This plate closes the cable box of a robot arm and carries everything that plugs into it. The box face is 200 wide and 200 high, with a clear opening of 172 by 172. From its centre, M5 threads lie at (±93, −75), (±93, 0), (±93, 75) and (0, ±93), and a flat gasket goes between.

Outside it takes two size 16B sockets (flange 43 by 113, latches 47 wide, cut-out 35 by 82, four M4 on 32 by 103), an M32 battery holder with a 40 mm cap, and an M14 air union with a 17 mm hexagon. Inside go a circuit board, 60 by 96 with four M3 on 52 by 88, and an earth bar, 100 by 10 with two M4 at 90.

Hoods are plugged and pulled by hand, often roughly. Cable screens are earthed to the plate. Wet paint mist reaches the outside. Quantity: 300 a year.

Everything sits on one flat sheet, so I laser-cut it from 5 mm S235, tap it in a jig and paint it. Paint insulates, so the threads are plugged for it, and the inner face is masked and stays bare under the earth bar and round the board's four threads. Steel conducts the screens to earth, and 5 mm gives an M4 thread 7 turns. No nuts are needed behind the sockets, board or earth bar. But the six threads of board and earth bar come out uncovered on the outside, and left open they would let wet mist creep in along them. So each is closed there with a dab of sealant once its screw is in, and again whenever that screw has been out. The sealant is free of silicone, traces of which make craters in wet paint.

Seen from inside the box, the sockets stand upright at 62 and 10 mm left of centre. That 52 pitch leaves 5 between their latches. The battery holder goes to the upper right, at (54, 52), where its cap clears the sockets and can be unscrewed by hand. The air union sits below the second socket, at (−6, −70).

Inside, the board takes the lower right and the earth bar runs across the top, above the socket cut-outs. The outline is 200 by 199 with 4 mm corners, and eight 5.5 mm holes follow the box's threads.

CAD program (build123d, mm):

```python
"""Connector plate."""

from collections import namedtuple
from math import radians, tan
from build123d import *

STOCK = 3  # on cast faces that are machined
LEAD_IN = 0.5
PITCH = {3: 0.5, 4: 0.7, 5: 0.8, 6: 1, 8: 1.25, 10: 1.5, 12: 1.75, 16: 2}
CLEARANCE = {3: 3.4, 4: 4.5, 5: 5.5, 6: 6.6, 8: 9, 10: 11, 16: 18}
O_RING_SEAT = 1.5
BOX_HALF = 100
BOX_TOP = 200
BOX_WALL = 14
PANEL_THICK = 5
SOCKET_Y, SOCKET_SCREWS, SOCKET_CUTOUT = (-62, -10), (32, 103), (35, 82)  # heavy-duty housing, size 16B
BOARD_AT = (50, -28)
BOARD_SCREWS = (52, 88)
HOLDER_THREAD = 32
BATTERY_AT = (54, 52)
EARTH_BAR_AT = (-32, 72)
EARTH_BAR_SCREWS = 90
AIR_INLET_THREAD = 14
AIR_INLET_AT = (-6, -70)
CUT = Mode.SUBTRACT
Bore = namedtuple("Bore", "name places steps kind cored pitch", defaults=["drill", 0, 0])  # steps: (diameter, depth)
Flat = namedtuple("Flat", "name plane outline")
Slot = namedtuple("Slot", "name plane length width depth")  # round-ended, along the x of its plane


def grid(place, width, height):
    return [place * Pos(i * width / 2, j * height / 2) for i, j in ((-1, -1), (1, -1), (1, 1), (-1, 1))]


def tapped(name, places, size, depth, through=False, pitch=0):
    return Bore(name, places, [(size, depth)], "tap through" if through else "tap", pitch=pitch or PITCH[size])


def tap_drill(bore):
    """Diameter and full depth of the hole under a blind thread."""
    size, depth = bore.steps[-1]
    return round(size - bore.pitch, 2), depth + 2 * bore.pitch


def has_lead_in(steps, k):
    deep = steps[k][1] - (steps[k - 1][1] if k else 0) > O_RING_SEAT
    return deep and (k == 0 or steps[k - 1][0] - steps[k][0] >= 18)


def bore_outline(bore):
    points, top = [(0, 1)], 0
    for k, (d, depth) in enumerate(bore.steps):
        edge = LEAD_IN if bore.kind == "seat" and has_lead_in(bore.steps, k) else 0
        points += [(d / 2 + edge, -top if k else 1)]
        if edge:
            points += [(d / 2 + edge, 0)] * (k == 0) + [(d / 2, -top - edge)]
        points += [(d / 2, -depth)]
        top = depth
    if bore.kind == "tap":
        d, depth = tap_drill(bore)
        points += [(d / 2, -top), (d / 2, -depth)]
    point = d / 2 * tan(radians(20)) if bore.kind in ("tap", "ream") else 0
    return points + [(0, -depth - point)]


def polygon(points, radius=0):
    if sum(a[0] * b[1] - a[1] * b[0] for a, b in zip(points, points[1:] + points[:1])) < 0:
        points = points[::-1]
    with BuildSketch() as outline:
        with BuildLine():
            Polyline(*points, close=True)
        make_face()
        if radius:
            fillet(outline.vertices(), radius)
    return outline.sketch


def disc(d, at=(0, 0)):
    with BuildSketch() as outline, Locations(at):
        Circle(d / 2)
    return outline.sketch


def oblong(length, width):
    with BuildSketch() as outline:
        SlotOverall(length, width)
    return outline.sketch


def turned(profile, places=(Location(),), mode=Mode.ADD):
    """Revolves (radius, z) or (radius, z, corner radius) about the z of each place."""
    with BuildPart() as body:
        with BuildSketch(Plane.XZ) as section:
            add(polygon([point[:2] for point in profile]))
            for r, z, *corner in profile:
                if corner:
                    fillet(section.vertices().sort_by_distance((r, z, 0))[0], *corner)
        revolve(axis=Axis.Z)
    add([place * body.part for place in places], mode=mode)


def prism(outline, start, end, place=Location(), mode=Mode.ADD):
    extrude(place * Pos(0, 0, start) * outline, end - start, dir=Plane(place).z_dir, mode=mode)


def machine(*features):
    for feature in features:
        if isinstance(feature, Flat):
            prism(feature.outline, 0, 2 * STOCK, feature.plane, CUT)
        elif isinstance(feature, Slot):
            prism(oblong(feature.length, feature.width), -feature.depth, 1, feature.plane, CUT)
        else:
            turned(bore_outline(feature), feature.places, CUT)


PANEL_SCREWS = [(y * (BOX_HALF - BOX_WALL / 2), z * 75) for y in (-1, 1) for z in (-1, 0, 1)] + [(0, z * (BOX_TOP - BOX_WALL) / 2) for z in (-1, 1)]
BAR_SCREWS = [Pos(EARTH_BAR_AT) * Pos(side * EARTH_BAR_SCREWS / 2, 0) for side in (-1, 1)]


def connector_plate_features():
    # All threads are plugged for painting; the inner face stays bare under the earth bar and round the board's threads.
    # The threads of board and earth bar are closed outside with silicone-free sealant once their screws are in.
    sockets = [place for y in SOCKET_Y for place in grid(Pos(y, 0), *SOCKET_SCREWS)]
    holes = [("sockets and earth bar", sockets + BAR_SCREWS, 4), ("board", grid(Pos(BOARD_AT), *BOARD_SCREWS), 3)]
    return [tapped(*hole, PANEL_THICK, True) for hole in holes]


def connector_plate_blank():
    with BuildSketch() as blank:
        RectangleRounded(2 * BOX_HALF, BOX_TOP - 1, 4)
        with Locations([(y, 0) for y in SOCKET_Y]):
            RectangleRounded(*SOCKET_CUTOUT, 2, mode=CUT)
        with Locations(PANEL_SCREWS):
            Circle(CLEARANCE[5] / 2, mode=CUT)
        for at, thread in ((BATTERY_AT, HOLDER_THREAD), (AIR_INLET_AT, AIR_INLET_THREAD)):
            add(disc(thread + 0.5, at), mode=CUT)
    return blank.sketch


with BuildPart() as plate:
    prism(connector_plate_blank(), -PANEL_THICK, 0)
    machine(*connector_plate_features())

result = plate.part
```
